A hollow motor shaft for the first joint of a robot arm turns at up to 2,400 rpm with about 3 N m. A slowly turning 19 mm tube with cables runs through it. Positions are in mm from the reducer's back face, positive toward the encoder:

- oil seal for a 25 mm shaft, -37 to -33
- reducer's wave generator, 28 mm bore with flats 26 apart, -11 to -1
- oil seal for a 30 mm shaft, 2 to 6
- ball bearing 30 x 42 x 7, 7.5 to 14.5, which takes 250 N of thrust both ways
- motor rotor, 32 mm bore, 20 to 48
- second such bearing, floating in its housing, 52 to 59
- brake disc, bored like the wave generator, 63 to 73
- magnet carrier, 25 mm bore, 73 to 84.5, with dogs 26 apart up to 76

Magnetic sensors read the carrier's magnet, so the shaft must not lead the brake's field to them. We need 400 a year.

Stainless 304 is non-magnetic, which the sensors ask for, and it comes as hollow bar. I turn it, mill the flats and grind the bearing seats. Bare, it would be too soft for the two oil seals: their lips rub at 3.1 and 3.8 m/s and need a track of at least 45 HRC, while 304 has about 200 HB, so they would wear grooves in it and let the grease out. Both tracks therefore get hard chrome, which is not magnetic either, from -39 to -32 and from -1 to 6.5. I turn them 0.1 mm under size, plate them and plunge-grind them to the diameters drawn, at Ra 0.2 to 0.8, which leaves the chrome 0.05 mm thick. The 21 mm bore leaves 1 mm all round the cable tube.

The diameters fall away from a 34 mm collar toward both ends, so every part slides on from its own side. The collar stops the front bearing on one face and the rotor on the other. A groove at 6.75 to 7.5 takes a retaining ring, which holds that bearing against thrust the other way. A second groove, in front of the wave generator, takes a circlip.

The wave generator must run true, so a round of 27.99 mm centres it. The flats, 25.85 mm across, only drive it, and their 0.15 mm of play lets the hub go on. A second pair of flats, of the same size, serves the brake disc and the carrier's dogs. The thinnest wall, 1.45 mm, is under the circlip groove, beyond the point where the torque leaves the shaft.

The model, in OpenSCAD:

```openscad
// Rotor shaft 25.

$fn = 96;
eps = 1 / 64;

PILOT = 2;  // depth of spigots
FIT = 0.04;  // play of spigots and bonded seats, off the shaft
CENTRING = 0.01;  // play of the spigots and the hub that centre a wave generator in its reducer
PRESS = 0.01;  // k5 and N7 seats of bearings and dowels
GEAR_LENGTH = 46;
WAVE_W = 10;
MOTOR_END = 54;
SHIELD_T = 8;
SHAFT_BORE = 21;
SHAFT_END = 25;
SHAFT_DRIVE = 28;
HUB_FLATS = 26;
ROTOR_SEAT = 32;
SHAFT_COLLAR = 34;
FLATS_PLAY = 0.15;  // the rounds centre a hub and the flats only drive it; under the wave generator, retaining compound fills the play
SHAFT_FLATS = HUB_FLATS - FLATS_PLAY;
B6806 = [30, 42, 7];
BEARING_AT = 7.5;
ROTOR_AT = 20;
OUTPUT_SEAL_AT = 13;
BEARING_END = BEARING_AT + B6806[2];
SHAFT_RING = [28.9, 33.3, 0.65];  // spiral retaining ring for a 30 shaft: bore, outside, thickness
SHAFT_RING_GROOVE = 0.75;  // its groove's width
MAGNET_AT = 29;
CARRIER_SEAT = 22;
CIRCLIP = [23.9, 30, 1.2];  // DIN 471 for a 25 shaft: bore, outside, thickness
CIRCLIP_GROOVE = 1.3;

// From and to of the flats under the wave generator, and under the brake disc and the magnet carrier's dogs
wave = [-1 - WAVE_W, -1];
brake = [MOTOR_END + SHIELD_T + 1, MOTOR_END + CARRIER_SEAT];

front = OUTPUT_SEAL_AT - 6 - GEAR_LENGTH;
back = MOTOR_END + MAGNET_AT - 0.5;
journal = B6806[0] + PRESS;

// Corners (diameter, z) of a stepped outline that starts at z; each land is (diameter, z of its end).
function steps(z, lands) = [
    for (i = [0 : len(lands) - 1])
        each [[lands[i][0], i == 0 ? z : lands[i - 1][1]], lands[i]]
];

// Half section of a round piece, from corners (diameter, z) in counterclockwise order; square outer corners are chamfered.
module profile(corners, edge = 0.4) {
    ring = [for (p = corners) [p[0] / 2, p[1]]];
    n = len(ring);
    polygon([
        for (i = [0 : n - 1])
            let (
                p = ring[i],
                a = p - ring[(i + n - 1) % n],
                b = ring[(i + 1) % n] - p,
                u = a / norm(a),
                v = b / norm(b),
                c = min(edge, 0.4 * norm(a), 0.4 * norm(b)),
                square_corner = cross(u, v) > 0.99
            )
            each (square_corner && c > 0.1 ? [p - u * c, p + v * c] : [p])
    ]);
}

// Half section of a ring groove of width w that ends at z, from its floor to beyond the shaft's surface.
module groove(bore, d, z, w) {
    translate([bore / 2, z - w])
        square([(d - bore) / 2 + eps, w]);
}

module flats(z0, z1) {
    for (side = [1, -1])
        translate([side * (SHAFT_FLATS / 2 + 2), 0, (z0 + z1) / 2])
            cube([4, SHAFT_DRIVE, z1 - z0], center = true);
}

// Drawn as finished. The oil seals' tracks, from -39 to -32 and from -1 to 6.5, are hard chrome, 0.05 thick, plunge-ground to Ra 0.2 to 0.8
difference() {
    rotate_extrude()
        difference() {
            profile(concat(
                steps(front, [
                    [SHAFT_END, wave[0]],
                    [SHAFT_DRIVE - CENTRING, wave[1]],
                    [journal, BEARING_END],
                    [SHAFT_COLLAR, ROTOR_AT],
                    [ROTOR_SEAT - FIT, MOTOR_END - PILOT],
                    [journal, brake[0]],
                    [SHAFT_DRIVE - FIT, brake[1]],
                    [SHAFT_END - FIT, back]
                ]),
                [[SHAFT_BORE, back], [SHAFT_BORE, front]]
            ));
            groove(CIRCLIP[0], SHAFT_END, wave[0], CIRCLIP_GROOVE);
            groove(SHAFT_RING[0], journal, BEARING_AT, SHAFT_RING_GROOVE);
        }
    // each pair of flats runs out over the thinner end of the shaft
    flats(wave[0] - eps, wave[1]);
    flats(brake[0], brake[1] + eps);
}
```
